- Stiffens the slatted roof over a forklift driver, who must survive falling goods.
- The roof is an 8 mm steel grille. Take its underside as z = 0, the truck's front face as y = 0 and its centre plane as x = 0.
- The rib runs lengthwise at x = 312, and its twin at x = -312.
- Front support: a rolled beam, lower edge at z = -43. Its inner face is curved: it lies at y = 53 at the rib's outer side and at y = 50 at the side toward the centre plane.
- Rear support: a bent hoop, inner face at y = 838, lower edge at z = -62.
- A cross bar, 12 mm thick and 60 mm deep, meets the rib's side at y = 420.
- ISO 6055 drop test: after ten drops of the test cube the roof may keep at most 20 mm of set.
- An electronics box stands on the roof beside the rib.
- 300 a year.

Set on edge, a 12 x 60 mm bar has a section modulus of 7,200 mm³. Laid flat it has 1,440 mm³, so the rib stands upright under the grille for five times the bending strength from the same steel.

It is laser-cut from 12 mm S355 and welded to the grille, both end supports and the cross bar. Its depth matches the cross bar and ends 2 mm above the hoop's lower edge.

The front beam is shallower. There the rib starts 43 mm deep, flush with the beam, and reaches full depth over 100 mm with a 100 mm radius. So no square end hangs below the beam over the driver.

The rib is 785 mm long and reaches from beam to hoop. Its front end is cut square, so it meets the curved beam at the outer side and leaves a gap of 2.7 mm at the inner one. The fillet weld on that side needs a leg 3 mm longer. The permanent set still has to be proved in the drop test.

The part in CadQuery (millimetres):

```python
"""Roof rib."""

import math
import cadquery as cq

NOSE = 100
BOW_R = 1000
SHELL_IN = 8
SHELL_T = 8
WELD_GAP = 0.06
ROOF_END = 850
ROOF_BAR_T = 12
ROOF_BAR_H = 70
BEAM_Z = 2019
HOOP_Z = 2000
GRILLE_T = 8
ROOF_Z = HOOP_Z + ROOF_BAR_H
UNDER_ROOF = ROOF_Z - GRILLE_T
RIB_X = 312
RIB_H = 60

ROOF_IN = SHELL_IN + SHELL_T + ROOF_BAR_T


def make_roof_rib():
    # From the roof beam to the hoop, beside the roof box's feet. Here x = 0 is the middle of the rib's thickness, not the truck's centre plane
    start = BOW_R - math.sqrt((BOW_R - ROOF_IN - WELD_GAP) ** 2 - (RIB_X + ROOF_BAR_T / 2 - NOSE) ** 2)
    end, nose = ROOF_END - ROOF_BAR_T, BEAM_Z - UNDER_ROOF
    return (
        cq.Workplane("YZ")
        .polyline([(start, 0), (start, nose), (start + 100, -RIB_H), (end, -RIB_H), (end, 0)])
        .close()
        .extrude(ROOF_BAR_T / 2, both=True)
        .edges("|X")
        .edges(cq.selectors.NearestToPointSelector((0, start + 100, -RIB_H)))
        .fillet(100)
    )


result = make_roof_rib()
```
